To switch a small quadcopter on, the user presses a cap in its roof, which works a switch on the circuit board below. With the top of the switch's 3.5 mm plunger as zero, the switch's 6 mm square body ends at -0.7 mm; the roof has a 9.7 mm hole whose inner rim, 12.2 mm across, faces down at +1.6 mm, and its outside lies at +3.3 mm. The plunger needs 1.6 N and moves 0.25 mm. The cap is laid in from inside, must not fall out, and must never hold the switch down by itself; 60,000 a year.

A cap that stays in by its own shape needs no fastener, so I give it a flange of 11.2 mm, wider than the 9.7 mm hole. It is moulded in ABS.

- **Play:** the flange's upper face lies 0.35 mm below the roof's rim when the cap rests on the plunger. Roof and board can then be off by up to 0.35 mm together before the cap preloads the switch.
- **Stem:** a central pin, 2.2 mm across, meets the plunger.
- **Height:** the domed face stands 0.2 mm above the roof, so a full press of 0.25 mm brings it about level. That makes it hard to press by accident.
- **Shape:** 9.3 mm across, 0.2 mm clear all round in the hole, and hollow with walls of about 1 mm. A shallow ring groove, 5.4 mm across, lets a finger find it.

CAD program (CadQuery, mm):

```python
"""Button. Z points up, and the top of the switch's plunger, the brief's zero, lies at z = 43.6."""

import math

import cadquery as cq

WALL = 1.0
FIT = 0.1  # the domed face has fallen by this much at the groove, which is cut that much lower
BUTTON_D = 9.3
BUTTON_TOP = 47.1
BUTTON_FLANGE_D = 11.2
BUTTON_SEAT = 45.2
RING_D, RING_W, RING_DEPTH = 5.4, 0.5, 0.2  # the groove in its face
BUTTON_PLAY = 0.35  # over the flange, so that the shell never holds the switch down
BOARD_Z, BOARD_T = 39.5, 1.0
SWITCH_H = 3.1
BOARD_TOP = BOARD_Z + BOARD_T

stem, under = BOARD_TOP + SWITCH_H, BUTTON_SEAT - BUTTON_PLAY
rim, inner = BUTTON_D / 2, BUTTON_D / 2 - WALL

# the domed face is level at the axis and falls by 0.3 at its edge
dome_r = ((rim - 0.3) ** 2 + 0.3**2) / (2 * 0.3)
dome_mid = (rim / 2, BUTTON_TOP - dome_r + math.sqrt(dome_r**2 - (rim / 2) ** 2))

button = (
    cq.Workplane("XZ")
    .polyline([
        (0, stem), (1.1, stem), (1.15, BUTTON_TOP - 1.1), (inner, BUTTON_TOP - 1.3),
        (inner + 0.05, under - 0.9), (BUTTON_FLANGE_D / 2, under - 0.9),
        (BUTTON_FLANGE_D / 2, under), (rim, under), (rim - 0.03, BUTTON_TOP - 0.6),
        (rim - 0.3, BUTTON_TOP - 0.3),
    ])
    .threePointArc(dome_mid, (0, BUTTON_TOP))
    .close()
    .revolve(360, (0, 0, 0), (0, 1, 0))
)

ring = (
    cq.Workplane("XY", origin=(0, 0, BUTTON_TOP - RING_DEPTH - FIT))
    .circle(RING_D / 2)
    .circle(RING_D / 2 - RING_W)
    .extrude(1)
)

result = button.cut(ring)
```
